- Job: slides in a hydraulic valve to connect pump port P to A or B and the other one to tank T. At rest P is shut, and A and B bleed to T.
- Datum: middle of the bore, which is honed to 18 mm and ends in shoulders at ±32.
- Galleries round the bore: P from −3.5 to 3.5; A and B from 8 to 16 on either side; T from 20.5 to 27.5 on either side.
- A sprung washer, bore 10, rests on each shoulder and must centre the spool without float. Push pins of 5.9 mm press on its ends at ±41.
- Stroke 3 mm each way; at least 90 mm² open per edge.
- 100 L/min at 280 bar; flow force at most 60 N as the edges open.
- Leak at rest at most 0.1 L/min in 32 cSt oil.
- Oil beyond the shoulders must reach T.
- 20,000 a year.

Leakage and flow force decide this part. It is 100Cr6, turned, notched soft, hardened and ground to 17.992 mm. With 0.008 play and 1.2 mm of overlap, the leak stays near 0.08 L/min even with the spool against one side.

The lands are 10.4 wide, so a 3 mm stroke opens 1.8 mm, or 102 mm². Two plain edges would pull with about 186 N. Each tank neck therefore has an R3 bucket and a 30 degree ramp that turns the jet back; if it keeps 0.6 of its speed, about 51 N remains.

Notches 2 mm wide start 0.6 mm inside the A and B galleries and bleed them to T. Grooves 0.3 deep even out the pressure round the lands. Flats 16 across on the end guides vent the chambers. The shoulders are 64 apart, like the bore's, so both washers touch at centre. Stubs of 9 mm pass through the washers to the pins, and centre holes in them serve the grinder.

The model, in CadQuery:

```python
"""Spool."""

from math import cos, radians, sin, tan
import cadquery as cq

BORE_D = 18
SHOULDER_X = 32
GALLERY_PITCH = 12
METER_W = 8  # galleries A and B, between their machined metering edges
OVERLAP = 1.2
SPOOL_D, NECK_D, NECK_R, STUB_D, SPOOL_END = BORE_D - 0.008, 10, 1, 9, 41  # matched to the honed bore
LAND_W, BUCKET_R, RAMP_ANGLE, LEAD_IN = METER_W + 2 * OVERLAP, 3, 30, 0.5
LAND_IN, LAND_OUT = GALLERY_PITCH - LAND_W / 2, GALLERY_PITCH + LAND_W / 2
RAMP_X, RAMP_D = LAND_OUT + BUCKET_R * (1 + sin(radians(RAMP_ANGLE))), NECK_D + 2 * BUCKET_R * (1 - cos(radians(RAMP_ANGLE)))
GUIDE_X = RAMP_X + (SPOOL_D - RAMP_D) / 2 / tan(radians(RAMP_ANGLE))
BALANCE_W, BALANCE_DEPTH = 0.4, 0.3
BALANCE_X = [GALLERY_PITCH + side * x for side in (-1, 1) for x in (1.8, 2.7, 3.6)]  # three in each length that seals when shifted
NOTCH_W, NOTCH_DEPTH, NOTCH_X = 2, 0.5, 16.4
GUIDE_AF, VENT_W, STUB_R, CENTRE_D = 16, 8, 0.5, 2.5
CHAMFER = 0.5


def slope(degrees):
    return tan(radians(degrees))


# each tank neck is a bucket and a ramp: it turns the jet along the axis, which cancels most of the flow force
corner_d = RAMP_D - 2 * (RAMP_X - LAND_OUT) * slope(RAMP_ANGLE)
steps = [(0, 0), (NECK_D, 0), (NECK_D, LAND_IN), (SPOOL_D, LAND_IN), (SPOOL_D, LAND_OUT), (corner_d, LAND_OUT),
         (SPOOL_D, GUIDE_X), (SPOOL_D, SHOULDER_X - LEAD_IN), (SPOOL_D - 2 * LEAD_IN * slope(30), SHOULDER_X),
         (STUB_D, SHOULDER_X), (STUB_D, SPOOL_END - CHAMFER), (STUB_D - 2 * CHAMFER, SPOOL_END),
         (CENTRE_D, SPOOL_END), (0, SPOOL_END - CENTRE_D / 2 / slope(30))]
spool = (
    cq.Workplane("XZ")
    .polyline([(d / 2, z) for d, z in steps])
    .close()
    .revolve(360, (0, 0), (0, 1))
)
for z, radius in ((LAND_IN, NECK_R), (LAND_OUT, BUCKET_R), (SHOULDER_X, STUB_R)):
    step = spool.edges("%CIRCLE").filter(lambda e: abs(e.Center().z - z) < 0.01)
    spool = step.sort(lambda e: e.radius())[0].fillet(radius)

for x in BALANCE_X:  # balancing grooves
    groove = (
        cq.Workplane("XY", origin=(0, 0, x - BALANCE_W / 2))
        .circle((BORE_D + 1) / 2)
        .circle(BORE_D / 2 - BALANCE_DEPTH)
        .extrude(BALANCE_W)
    )
    spool = spool.cut(groove)

for side in (-1, 1):
    notch = (  # bleed notch from A or B to T
        cq.Workplane("XZ")
        .workplane(offset=side * (BORE_D / 2 - NOTCH_DEPTH))
        .center(0, NOTCH_X + NOTCH_W / 2)
        .slot2D(2 * NOTCH_W, NOTCH_W, 90)
        .extrude(side * NOTCH_W)
    )
    flat = (  # flat that vents the chamber beyond the shoulder to T
        cq.Workplane("XZ")
        .workplane(offset=side * GUIDE_AF / 2)
        .center(0, (GUIDE_X + SHOULDER_X) / 2)
        .rect(BORE_D, VENT_W)
        .extrude(side * BORE_D)
    )
    spool = spool.cut(notch).cut(flat)

result = spool.mirror("XY", union=True)
```
